Between a vacuum chamber and the 1.2 m tube of its transfer arm goes a flange that carries the arm's front bearings. Twelve a year, baked to 100 °C.

Seen from the tube, 0° is right and 90° up. Both faces mate as CF40 with rubber gaskets, six M6 bolts from 0°. Two 4 mm pins at 30° and 150° on the 58.7 bolt circle locate chamber and tube. Two M3 screws at 90° and 270° on that circle hold the tube's flange.

The bearing frame sits on the chamber side, on a 31 circle: M3 screws from the tube side at 205°, 295° and 335°, and 3 mm pins at 0° and 180°.

A square shaft, 19.05 across flats and 24.1 across its rounded edges, with these at 0° and 90°, slides through. Just past full stroke, a 3 mm cross pin in it, 28 long and square to a flat, must land on the tube side with up to 130 N. The tube is pumped through this piece.

This piece seals, aims the arm and stops the shaft. It is turned from 304L, which suits vacuum and baking, then drilled and milled.

Outside it is a 70 mm disc with a CF40 recess and knife edge on each face. At 16 thick, 13.6 of metal remains between the recess floors, and the bolt circle outside them has depth for blind M3 threads with 7 of grip.

The opening is a 21 mm square with 4.5 corners, turned 45°. It clears the shaft by about 1 all round, which also leaves a path for pumping. The cross pin reaches 14 from the axis and the opening only 10.5, so 3.5 lands on metal at each end. The bearing screws' heads end 0.3 below the recess floor, out of the pin's way.

The faces are held within 0.015: across 70 mm that becomes 0.26 at the end of a 1.2 m tube. All four pins are pressed in here. A spot on the rim marks the top.

CAD program (build123d, mm):

```python
"""Bearing flange. CF40 on both faces."""

import math
from build123d import *

PITCH = {2: 0.4, 3: 0.5, 4: 0.7, 5: 0.8, 6: 1, 8: 1.25}
CORE = {2: 1.6, 3: 2.5, 4: 3.3, 5: 4.2, 6: 5, 8: 6.8}
CLEAR = {2: 2.4, 3: 3.4, 4: 4.5, 5: 5.5, 6: 6.6, 8: 9}
COUNTERBORE = {3: 6, 4: 7.5, 5: 9.5, 6: 11}
THREAD_PAST, CORE_PAST = 1.5, 3.5  # pitches that a blind thread and its core hole run past the screw
EDGE = 0.5
DOWEL_PRESS = 0.02
CF_D = 70
CF_CIRCLE, CF_HOLE = 58.7, 6.7  # ISO 3669 bolt circle
CF_RECESS, CF_KNIFE, CF_FLOOR = 48.3, 41.9, 1.2  # ISO 3669 gasket recess
KNIFE_DEPTH, KNIFE_ANGLE, KNIFE_BACK = 0.65, 20, 0.3  # ISO 3669 knife edge
KNIFE_FOOT = KNIFE_DEPTH + (CF_RECESS - CF_KNIFE) / 2 * math.tan(math.radians(KNIFE_ANGLE))
KNIFE_FOOT_R = 0.75  # left by the cutter, behind the gasket
KEEPER_GRIP = 7
BEARING_FLANGE_T = 16
SHAFT_WAY, SHAFT_WAY_R = 21, 4.5
MARK_D, MARK_DEPTH = 3, 1
ARM_DOWEL_D = 4
ARM_DOWEL_ANGLES = (30, 150)
SHAFT_TURN = 45
AXLE_D = 3
FRAME_CIRCLE = 31
FRAME_SCREW_SUNK = 4.5
FRAME_SCREW_ANGLES = (160, 250, 290)  # counted from the shaft's flat at 45°; uneven, so that the bearing frame fits one way only
FRAME_DOWEL_ANGLE = 135
ABOVE = (Align.CENTER, Align.CENTER, Align.MIN)
BELOW = (Align.CENTER, Align.CENTER, Align.MAX)
FLIP = Rot(180, 0, 0)


def seat(x, y, z, out):
    return Plane((x, y, z), z_dir=out).location


def circle_of(diameter, count, start=0):
    return [Rot(0, 0, start + 360 * k / count) * Pos(diameter / 2, 0) for k in range(count)]


def up(height):
    return Pos(0, 0, height)


CF_BOLTS = circle_of(CF_CIRCLE, 6)
CF_KEEPERS = circle_of(CF_CIRCLE, 2, 90)
ARM_DOWELS = [Rot(0, 0, a) * Pos(CF_CIRCLE / 2, 0) for a in ARM_DOWEL_ANGLES]
TOP_MARK = seat(0, CF_D / 2, BEARING_FLANGE_T / 2, (0, 1, 0))
FRAME_SCREWS = [Rot(0, 0, a) * Pos(FRAME_CIRCLE / 2, 0) for a in FRAME_SCREW_ANGLES]
FRAME_DOWELS = circle_of(FRAME_CIRCLE, 2, FRAME_DOWEL_ANGLE)


def drill(diameter, depth):
    Cylinder(diameter / 2, depth, align=BELOW, mode=Mode.SUBTRACT)


def tap(size, grip):
    """A blind tapped hole for a screw that enters by grip; the core hole runs on past the thread."""
    drill(size, grip + THREAD_PAST * PITCH[size])
    drill(CORE[size], grip + CORE_PAST * PITCH[size])


def counterbore(size, sunk, depth):
    drill(COUNTERBORE[size], sunk)
    drill(CLEAR[size], depth)


def profile(*points):
    """Half the section of a turned piece, as radius and height."""
    with BuildSketch(Plane.XZ) as half:
        Polygon(*points, align=None)
    return half.sketch


def knife_recess():
    """The gasket recess of a CF40 face, with its knife edge."""
    wall, tip = CF_RECESS / 2, CF_KNIFE / 2
    with BuildPart() as recess:
        revolve(profile((0, 0), (0, -CF_FLOOR), (tip - KNIFE_BACK, -CF_FLOOR), (tip, -KNIFE_DEPTH), (wall, -KNIFE_FOOT), (wall, 0)), Axis.Z)
        fillet(recess.edges().group_by(Axis.Z)[0], KNIFE_FOOT_R)
    return recess.part


with BuildPart() as flange:
    Cylinder(CF_D / 2, BEARING_FLANGE_T, align=ABOVE)
    chamfer(flange.edges().filter_by(GeomType.CIRCLE), EDGE)
    add(FLIP * knife_recess(), mode=Mode.SUBTRACT)
    add(up(BEARING_FLANGE_T) * knife_recess(), mode=Mode.SUBTRACT)
    with BuildSketch():
        RectangleRounded(SHAFT_WAY, SHAFT_WAY, SHAFT_WAY_R, rotation=SHAFT_TURN)
    extrude(amount=BEARING_FLANGE_T, mode=Mode.SUBTRACT)
    with Locations(up(BEARING_FLANGE_T)):
        with Locations(*CF_BOLTS):
            drill(CF_HOLE, BEARING_FLANGE_T)
        with Locations(*CF_KEEPERS):
            tap(3, KEEPER_GRIP)
        with Locations(*[Rot(0, 0, SHAFT_TURN) * screw for screw in FRAME_SCREWS]):
            counterbore(3, FRAME_SCREW_SUNK, BEARING_FLANGE_T)
        with Locations(*ARM_DOWELS):
            drill(ARM_DOWEL_D - DOWEL_PRESS, BEARING_FLANGE_T)
        with Locations(*[Rot(0, 0, SHAFT_TURN) * dowel for dowel in FRAME_DOWELS]):
            drill(AXLE_D - DOWEL_PRESS, BEARING_FLANGE_T)
    # A spot marks the top
    with Locations(TOP_MARK):
        drill(MARK_D, MARK_DEPTH)

result = flange.part
```
